This is the fixed core of a small outrunner motor that drives a drone's propeller. Datum: centre of the mounting face, z up.

- It stands on a 3 mm arm, held from below by four M2 x 5 screws on a 9 mm circle.
- Two ball bearings, 4 mm outside and 2 mm wide, carry the 1.5 mm shaft: one at z = 0 to 2, one at z = 6 to 8.
- The stator core has a 5.64 mm bore and lies from z = 3.6 to 7.6. Its coils hang down to z = 2.7 and must touch nothing.
- Three 1.1 mm leads leave the coils side by side toward -x, 3.6 mm wide in all, and drop to the arm.
- The shaft pulls the lower bearing upward with 4 N. The stator reacts up to 33 mN m.
- The rotor turns at up to 51,800 rpm, so the bearings must be in line.
- 12,000 a year, as light as possible.

Alignment decides the process. The base is turned from 7075-T6 bar with both bearing seats bored true to one axis, then scalloped and tapped on a mill.

The seats are 3.99 mm for a light press. Between them the bore steps in to 3.3 mm, so the lower bearing pushes up against solid metal and its press fit carries no thrust. Lead-ins of 0.3 mm start the bearings straight.

Outside, a 5.6 mm tube takes the stator with room for a film of adhesive, and a 6.6 mm shoulder sets its height. At 33 mN m the bond sees about 0.2 MPa.

The flange is 13 mm across and 2.2 mm thick. The screws reach 2.0 mm into it, so their tips stay below the coils, which clear the flange by 0.5 mm. Four scallops between the screws remove metal that holds nothing. The one at -x must stay in any case: the leads go down to the arm through it, as they are too thick for the 0.5 mm under the coils.

The part in CadQuery (millimetres):

```python
"""Motor base."""

import cadquery as cq

M2 = 2
LEAD_IN = 0.3
MOTOR_PCD = 9
BASE_D, BASE_T, BASE_SCALLOP_D, BASE_SCALLOP_AT = 13, 2.2, 5, 7
BEARING_D = 4
BEARING_W = 2
BEARING_PRESS = 0.01
SPIGOT_D, SPIGOT_Z, SHOULDER_D, STEP_BORE = 5.6, 8, 6.6, 3.3
STATOR_Z = 3.6


def revolved(profile):
    """A solid of revolution about z from (radius, z) corners."""
    return cq.Workplane("XZ").polyline(profile).close().revolve(360, (0, 0), (0, 1))


seat, tube = (BEARING_D - BEARING_PRESS) / 2, SPIGOT_D / 2
base = revolved([(seat + LEAD_IN, 0), (BASE_D / 2, 0), (BASE_D / 2, BASE_T), (SHOULDER_D / 2, BASE_T), (SHOULDER_D / 2, STATOR_Z), (tube, STATOR_Z),
                 (tube, SPIGOT_Z - LEAD_IN), (tube - LEAD_IN, SPIGOT_Z), (seat + LEAD_IN, SPIGOT_Z), (seat, SPIGOT_Z - LEAD_IN), (seat, SPIGOT_Z - BEARING_W),
                 (STEP_BORE / 2, SPIGOT_Z - BEARING_W), (STEP_BORE / 2, BEARING_W), (seat, BEARING_W), (seat, LEAD_IN)])
scallops = cq.Workplane("XY").polarArray(BASE_SCALLOP_AT, 0, 360, 4).circle(BASE_SCALLOP_D / 2).extrude(BASE_T)
motor_bolts = cq.Workplane("XY").polarArray(MOTOR_PCD / 2, 45, 360, 4).circle(M2 / 2).extrude(BASE_T)

result = base.cut(scallops).cut(motor_bolts)
```
